Customers tie a 1 kg sonar to the deck of an underwater vehicle with 25 mm webbing, and this part is one of the two anchors for it. It stands on a polyethylene rib 20 mm wide and 15 mm thick, its edges rounded to 3 mm, between two openings in the deck; with the rib's inner edge as datum, the strap should pull up at about 14 mm. Two 2.9 x 13 mm tapping screws with 5.5 mm heads hold it, in pilot holes 26 mm apart and 7 mm from that edge. A hoisting snatch of 2.5 g makes 25 N, which one anchor must take alone, in sea water; the yearly need is 80.

One fold in 2.5 mm stainless 316 makes the anchor, laser-cut and bent without a special tool.

The upright is 42 mm wide and 25 mm high. Its window of 32 x 11 mm passes the 25 mm webbing and leaves a 3.5 mm bar above. With 25 N at its middle the bar sees 25 x 32 / 4 / 4.9 = 41 MPa.

The foot is 16 mm long. When the strap pulls up, it tips where the rib's rounding begins, 12 mm from the outer face. The two screw holes therefore lie close to the bend, 8 mm from the outer face, where the heads just clear the inner radius. Each screw then holds about 25 x 10.8 / 4 / 2 = 34 N. So near the bend the holes would stretch in folding, so they are drilled afterwards. The top corners are rounded to 3 mm. The laser leaves the window's edges sharp, and they would chafe the webbing; they are therefore rounded to 0.5 mm on both faces, by hand while the blank is still flat.

The part in FreeCAD (millimetres):

```python
"""Strap bracket. x = 0 is the upright's outer face, 15 mm from the rib's inner edge, toward which the foot runs (-x); z = 0 is the deck's top."""

import math
import FreeCAD as App
import Part
from FreeCAD import Vector

STRAP_L = 42
STRAP_H = 25
STRAP_T = 2.5
STRAP_FOOT = 16
STRAP_WINDOW, STRAP_WINDOW_Z, STRAP_HOLES = (32, 11), 16, [(-8, -13), (-8, 13)]  # the screws stand close to the bend, where the strap pulls
STRAP_WINDOW_EDGE_R = 0.5  # the webbing bears on the window's edges
CLEAR = {2: 2.2, 2.5: 2.9, 3: 3.4, 4: 4.5, 5: 5.5, 8: 8.5}

t = STRAP_T
y0 = -STRAP_L / 2

# The bend's two arcs share the centre (-2t, 2t)
diagonal = Vector(math.sqrt(0.5), 0, -math.sqrt(0.5))
centre = Vector(-2 * t, y0, 2 * t)
foot_bottom = Vector(-STRAP_FOOT, y0, 0)
outer_start, outer_end = Vector(-2 * t, y0, 0), Vector(0, y0, 2 * t)
top_outer, top_inner = Vector(0, y0, STRAP_H), Vector(-t, y0, STRAP_H)
inner_start, inner_end = Vector(-t, y0, 2 * t), Vector(-2 * t, y0, t)
foot_top = Vector(-STRAP_FOOT, y0, t)

profile = Part.Wire([
    Part.LineSegment(foot_bottom, outer_start).toShape(),
    Part.Arc(outer_start, centre + diagonal * (2 * t), outer_end).toShape(),
    Part.LineSegment(outer_end, top_outer).toShape(),
    Part.LineSegment(top_outer, top_inner).toShape(),
    Part.LineSegment(top_inner, inner_start).toShape(),
    Part.Arc(inner_start, centre + diagonal * t, inner_end).toShape(),
    Part.LineSegment(inner_end, foot_top).toShape(),
    Part.LineSegment(foot_top, foot_bottom).toShape(),
])
bracket = Part.Face(profile).extrude(Vector(0, STRAP_L, 0))

# Upright's top corners
corners = [e for e in bracket.Edges
           if e.CenterOfMass.z > STRAP_H - 0.01 and abs(e.CenterOfMass.y) > STRAP_L / 2 - 0.01]
bracket = bracket.makeFillet(3, corners)

# Window
width, height = STRAP_WINDOW
window = Part.makeBox(t + 2, width, height, Vector(-t - 1, -width / 2, STRAP_WINDOW_Z - height / 2))
window = window.makeFillet(1.5, [e for e in window.Edges if e.BoundBox.XLength > t])
bracket = bracket.cut(window)

# Window's rims on both faces of the upright
rims = []
for e in bracket.Edges:
    c = e.CenterOfMass
    on_face = abs(c.x) < 0.01 or abs(c.x + t) < 0.01
    if on_face and abs(c.y) < width / 2 + 0.1 and abs(c.z - STRAP_WINDOW_Z) < height / 2 + 0.1:
        rims.append(e)
bracket = bracket.makeFillet(STRAP_WINDOW_EDGE_R, rims)

# Screw holes
for x, y in STRAP_HOLES:
    bracket = bracket.cut(Part.makeCylinder(CLEAR[3] / 2, t + 2, Vector(x, y, -1)))

result = bracket
Part.show(result)
```
